This panel closes the front of a low warehouse robot between the chassis, 69 mm above the floor, and an arched opening in the upper shell that peaks at 248.5 mm; the front is an arc of 700 mm radius, 468 mm ahead of the robot's centre, with corners trimmed to 486 mm and a 1.3 degree inward lean. The body is 696 mm wide, and its side covers end 331.5 mm ahead of the centre. From that centre, M4 threads in the chassis lie 438 mm forward at 75 mm to each side and 414 mm forward at 190 mm; a scanner looks out level at 184 mm height, up to 170 mm to each side; three 19 mm controls sit at 116 mm height, 32.5, 36 and 39.5 degrees to the left, square to the surface; and a separately supported 73 mm stop-button dish passes through at 154 mm height, 37.75 degrees to the right. Two flush C-shaped lenses, 2 mm thick, are lit from behind, and 800 panels a year must resist flame.

Lens recesses, light slots and fixing tabs on one curved wall call for injection moulding, here in flame-retardant ABS with a 3 mm wall. Everything is drawn straight forward, with 0.6 degrees of draft on the tabs and lens steps.

Behind each lens the front surface steps back 2 mm and the rear surface lies 4.5 mm deep, so 2.5 mm of wall remains. Slots 6 and 4 mm wide let the light through it. The scanner gets a slot of 340 × 20 mm.

The stop dish stands square to the wall, 37.75 degrees off the draw. Its opening is drawn straight forward, as an ellipse that the dish passes at a slant, and needs no side core. The three 19.5 mm control holes must be square to the surface, 32 to 40 degrees off the draw, so they are drilled after moulding. So are the four 4.5 mm screw holes in the tabs, which run upright, at right angles to the draw.

Four tabs, 16 mm wide, reach inward over the chassis threads. Two 2.4 mm gussets brace each tab against the wall.

CAD program (CadQuery, mm):

```python
"""Front panel, drawn facing -Y, with z = 0 on the floor and x = y = 0 at the robot's centre.

Half a turn about Z brings it to the front, so "rear" and "right" below become the robot's front and left.
"""

import math
import cadquery as cq

HALF_W, CORNER_R = 348, 30
END_Y, END_R, TURN_R = 468, 700, 486  # depth of the ends
LEAN = 1.3
CREASE_Z, BROW_R, BROW_ARC, BROW_LEAN = 227, 633, 110, 25
TOP_Z = 275
WALL = 3
PANEL_Y = 332
ARCH = [(0, 248), (250, 226.5), (286, 223), (324, 220.5)]
ARCH_CORNER = 24.5
TAB_W, GUSSET_T, GUSSET_H, TABS = 16, 2.4, 30, [(x * s, y) for x, y in ((75, 438), (190, 414)) for s in (1, -1)]
LENS_T, LENS_PLAY, BACKING, MOULD_DRAFT = 2, 0.2, 4.5, 0.6
LENS_X, LENS_FOOT, LENS_CORNER, LENS_INNER_R = 224, 79, 22.5, 13
LENS_TOP = [(LENS_X, 218.5), (236, 222), (280, 219), (325, 217.5)]
LENS_INNER = [(LENS_X, 94.5), (331, 94.5), (328, 199.5), (LENS_X, 206)]
LAMP_SLOT_W, LAMP_SLOTS = 6, [((232, 87), (272, 87)), ((286, 87), (326, 87)), ((232, 212.5), (272, 210.5)), ((286, 210), (322, 208.5))]
LAMP_BAR_W, LAMP_BARS = 4, [((337, 100), (336, 140)), ((336, 154), (335, 194))]
BUTTON_Z, BUTTON_ANGLES, BUTTON_HOLE = 116, (32.5, 36, 39.5), 19.5
STOP_Z, STOP_ANGLE = 154, sum(BUTTON_ANGLES[1:]) / 2
WELL_D = 73
LIDAR_SLOT, LIDAR_Z = (340, 20), 184
SKIRT_Z = 69
CLEAR = {3: 3.4, 4: 4.5, 5: 5.5, 6: 6.6, 8: 9, 10: 11}
SIDES = (1, -1)


def sin(a):
    return math.sin(math.radians(a))


def cos(a):
    return math.cos(math.radians(a))


def tan(a):
    return math.tan(math.radians(a))


def polar(r, a, c=(0, 0)):
    return (c[0] + r * cos(a), c[1] + r * sin(a))


def bearing(a, b):
    return math.degrees(math.atan2(b[1] - a[1], b[0] - a[0]))


def left(p):
    return (-p[0], p[1])


def rear(y):
    """The workplane in x and z that faces the rear, y behind the centre."""
    return cq.Workplane("XZ", origin=(0, -y, 0))


def plan(z, inset=0.0):
    """The outline of the rear half of the body, drawn at height z."""
    half, turn, end, corner_r = HALF_W - inset, TURN_R - inset, END_R - inset, CORNER_R - inset
    x = HALF_W - CORNER_R
    centre = (x, -math.sqrt((TURN_R - CORNER_R) ** 2 - x**2))
    way = bearing((0, 0), centre)
    end_c = END_R - END_Y
    join_y = (end_c**2 + turn**2 - end**2) / (2 * end_c)
    join = (math.sqrt(turn**2 - join_y**2), join_y)
    turn_mid = polar(turn, (way + bearing((0, 0), join)) / 2)
    turn_end = polar(turn, way)
    corner_mid = polar(corner_r, way / 2, centre)
    side = (half, centre[1])
    return (
        cq.Workplane("XY", origin=(0, 0, z))
        .moveTo(-half, 0)
        .lineTo(*left(side))
        .threePointArc(left(corner_mid), left(turn_end))
        .threePointArc(left(turn_mid), left(join))
        .threePointArc((0, inset - END_Y), join)
        .threePointArc(turn_mid, turn_end)
        .threePointArc(corner_mid, side)
        .lineTo(half, 0)
        .close()
    )


def skin(depth=0.0):
    """The rear half of the body, depth under its outside; it runs on below the chassis's top edge."""
    below = 15
    brow_y = BROW_R - END_Y + (CREASE_Z - SKIRT_Z) * tan(LEAN)
    brow = (BROW_R - BROW_ARC * cos(BROW_LEAN), CREASE_Z - BROW_ARC * sin(BROW_LEAN))
    r = BROW_ARC - depth
    crown = (
        cq.Workplane("YZ", origin=(0, brow_y, 0))
        .moveTo(0, 0)
        .lineTo(brow[0] + r, 0)
        .lineTo(brow[0] + r, brow[1])
        .threePointArc(polar(r, 45, brow), (brow[0], brow[1] + r))
        .lineTo(0, brow[1] + r)
        .close()
        .revolve(360, (0, 0), (0, 1))
    )
    body = plan(SKIRT_Z - below, depth - below * tan(LEAN)).extrude(TOP_Z - SKIRT_Z + 2 * below, taper=LEAN)
    return body.intersect(crown)


def arch():
    """The space of an end panel, from the skirt up."""
    crown, haunch, sag, corner = ARCH
    centre = (corner[0], corner[1] - ARCH_CORNER)
    mid, side = polar(ARCH_CORNER, 45, centre), polar(ARCH_CORNER, 0, centre)
    foot = (HALF_W + 6, SKIRT_Z)
    return (
        rear(PANEL_Y)
        .moveTo(*left(haunch))
        .threePointArc(crown, haunch)
        .threePointArc(sag, corner)
        .threePointArc(mid, side)
        .lineTo(*foot)
        .lineTo(*left(foot))
        .lineTo(*left(side))
        .threePointArc(left(mid), left(corner))
        .threePointArc(left(sag), left(haunch))
        .close()
        .extrude(TURN_R - PANEL_Y)
    )


def lens_outline(y, grow, rounded):
    """The right-hand C, in x and z; it runs out past the side of the body."""
    end, peak, sag, corner = LENS_TOP
    centre, r = (corner[0], corner[1] - LENS_CORNER), LENS_CORNER + grow
    # directions of the top arc at its peak and at its sag
    peak_way = bearing(peak, sag) + bearing(peak, corner) - bearing(sag, corner)
    sag_way = bearing(peak, sag) + bearing(sag, corner) - bearing(peak, corner)
    path = [
        polar(LENS_CORNER, 0, centre),
        (HALF_W + 4, LENS_FOOT),
        (LENS_X, LENS_FOOT),
        *LENS_INNER,
        end,
        peak,
        polar(1, peak_way, peak),
    ]
    outline = rear(y).moveTo(*polar(r, 0, centre))
    for a, b, c in zip(path, path[1:], path[2:]):
        way = bearing(a, b)
        turn = (bearing(b, c) - way + 180) % 360 - 180
        out = way + 90
        if b in LENS_INNER[1:3] or rounded:
            inner_r = LENS_INNER_R if b in LENS_INNER[1:3] else 0
            eye = polar(inner_r / cos(turn / 2), out + turn / 2, b)
            start, mid, stop = [polar(grow - inner_r, out + t, eye) for t in (0, turn / 2, turn)]
            outline = outline.lineTo(*start).threePointArc(mid, stop)
        else:
            outline = outline.lineTo(*polar(grow / cos(turn / 2), out + turn / 2, b))
    return (
        outline.threePointArc(polar(grow, sag_way + 90, sag), polar(r, 90, centre))
        .threePointArc(polar(r, 45, centre), polar(r, 0, centre))
        .close()
        .val()
    )


def light_prism(grow=0.0):
    """The right-hand C, carried out through the rear end with draft."""
    start, length = PANEL_Y - 12, 120
    spread = length / 2 * tan(MOULD_DRAFT)
    rounded = grow > spread
    near = lens_outline(start, grow - spread, rounded)
    far = lens_outline(start + length, grow + spread, rounded)
    return cq.Workplane(obj=cq.Solid.makeLoft([near, far], True))


def on_corner(angle, z):
    """The plane that touches the rear right corner of the body, angle from the centre line."""
    r = TURN_R - (z - SKIRT_Z) * tan(LEAN)
    return cq.Plane(
        origin=(r * sin(angle), -r * cos(angle), z),
        xDir=(cos(angle), sin(angle), 0),
        normal=(sin(angle) * cos(LEAN), -cos(angle) * cos(LEAN), sin(LEAN)),
    )


BUTTON_FACES, STOP_FACE = [on_corner(a, BUTTON_Z) for a in BUTTON_ANGLES], on_corner(-STOP_ANGLE, STOP_Z)


def stepped_skin(depth, step, grow):
    """The skin at depth, stepped down to step behind both lights."""
    seat = light_prism(grow).cut(skin(step))
    return skin(depth).cut(seat).cut(seat.mirror("YZ"))


def window_prisms():
    """The openings, carried out through the rear end."""
    start = PANEL_Y - 12
    windows = rear(start)
    for width, slots in ((LAMP_SLOT_W, LAMP_SLOTS), (LAMP_BAR_W, LAMP_BARS)):
        for a, b in slots:
            for s in SIDES:
                p, q = (s * a[0], a[1]), (s * b[0], b[1])
                middle = ((p[0] + q[0]) / 2, (p[1] + q[1]) / 2)
                windows = windows.pushPoints([middle]).slot2D(math.dist(p, q) + width, width, bearing(p, q))
    windows = windows.pushPoints([(0, LIDAR_Z)]).slot2D(*LIDAR_SLOT)
    # this opening runs along y; the stop dish, square to the wall, passes through it at a slant
    stop_x = STOP_FACE.toWorldCoords((0, 0, -WALL)).x
    windows = windows.pushPoints([(stop_x, STOP_Z)]).ellipse((WELL_D / 2 + 1) * cos(STOP_ANGLE) + WALL / 2, WELL_D / 2 + 1)
    return windows.extrude(TURN_R - start)


def drafted_bar(x, y, width, height, length):
    """A bar centred on the skirt's edge, that narrows from y towards the robot's centre."""
    narrowing = 2 * length * tan(MOULD_DRAFT)
    return (
        rear(y)
        .center(x, SKIRT_Z)
        .rect(width, height)
        .workplane(offset=-length)
        .rect(width - narrowing, height - narrowing)
        .loft(ruled=True)
    )


def tab(x, y):
    """A screw tab with its two gussets."""
    body = drafted_bar(x, y + 32, TAB_W, 2 * (WALL + 28.5 * tan(MOULD_DRAFT)), 40)
    wedge = (
        cq.Workplane("YZ", origin=(x, 0, 0))
        .polyline([(8 - y, SKIRT_Z), (8 - y - 45, SKIRT_Z), (8 - y - 45, SKIRT_Z + 1.5 * GUSSET_H)])
        .close()
        .extrude(TAB_W / 2, both=True)
    )
    for s in SIDES:
        rib = drafted_bar(x + s * (TAB_W / 2 - 2), y + 32, GUSSET_T, 3 * GUSSET_H, 39)
        body = body.union(rib.intersect(wedge))
    return body


end_space = arch()
panel = (
    stepped_skin(0, LENS_T, LENS_PLAY)
    .intersect(end_space)
    .cut(stepped_skin(WALL, BACKING, 2))
    .cut(window_prisms())
)

tab_space = skin(WALL / 2).intersect(end_space)
for x, y in TABS:
    panel = panel.union(tab(x, y).intersect(tab_space))

panel = panel.cut(
    cq.Workplane("XY", origin=(0, 0, SKIRT_Z))
    .pushPoints([(x, -y) for x, y in TABS])
    .circle(CLEAR[4] / 2)
    .extrude(WALL)
)
for plane in BUTTON_FACES:
    panel = panel.cut(cq.Workplane(plane).workplane(offset=-2 * WALL).circle(BUTTON_HOLE / 2).extrude(3 * WALL))

result = panel
```
